- Ties the two side walls of a quadcopter's plastic canopy together near the back, and carries the foot of the video antenna.
- Canopy: flat inner seats 28.4 mm apart. An M3 x 8 screw comes through each, 3.3 mm of wall under its head.
- Antenna bracket: a printed ring with a 5.2 mm bore, 10.4 mm wide, sits in the middle and must slide on from one end.
- Antenna with socket: 12.3 g, about half of it some 70 mm up. At 100 g in a crash, levered over the bracket's own screws 12 mm away, it loads the middle with about 50 N.
- The bracket has its own screws against turning.
- 1,500 a year.

The bracket's bore sets the diameter: 5 mm bar slides in with 0.2 mm to spare. Bright bar is already round and true at that size, so the lathe only faces, drills and taps the ends.

At 28.2 mm the spacer is 0.2 mm shorter than the gap. It drops in between the seats, and the screws then draw the walls firmly onto it.

Strength isn't critical. Treated as a beam on its ends, 50 N in the middle gives 50 x 28.2 / 4 = 350 N mm, and 29 MPa in a 5 mm rod. 6061-T6 is ample, and weighs a third of steel.

About 4.6 mm of each screw reaches into the spacer, so the M3 threads are 6 mm deep in 7 mm drillings and the screws can't bottom. That leaves 1 mm of wall round the thread. The ends have 0.3 mm chamfers, which help the bracket on.

The model, in CadQuery:

```python
"""Rear spacer. Spans the canopy between its rear screws and carries the antenna bracket."""

import cadquery as cq

REAR_SEAT_X = 14.2
REAR_SPACER_D, REAR_SPACER_L, SPACER_THREAD, SPACER_DRILL, SPACER_EDGE = 5, 2 * REAR_SEAT_X - 0.2, 6, 7, 0.3

spacer = (
    cq.Workplane("XY")
    .cylinder(REAR_SPACER_L, REAR_SPACER_D / 2)
    .edges("%CIRCLE")
    .chamfer(SPACER_EDGE)
)
for face in (">Z", "<Z"):
    spacer = spacer.faces(face).workplane().cboreHole(2 * 1.25, 2 * 1.5, SPACER_THREAD, SPACER_DRILL)

result = spacer
```
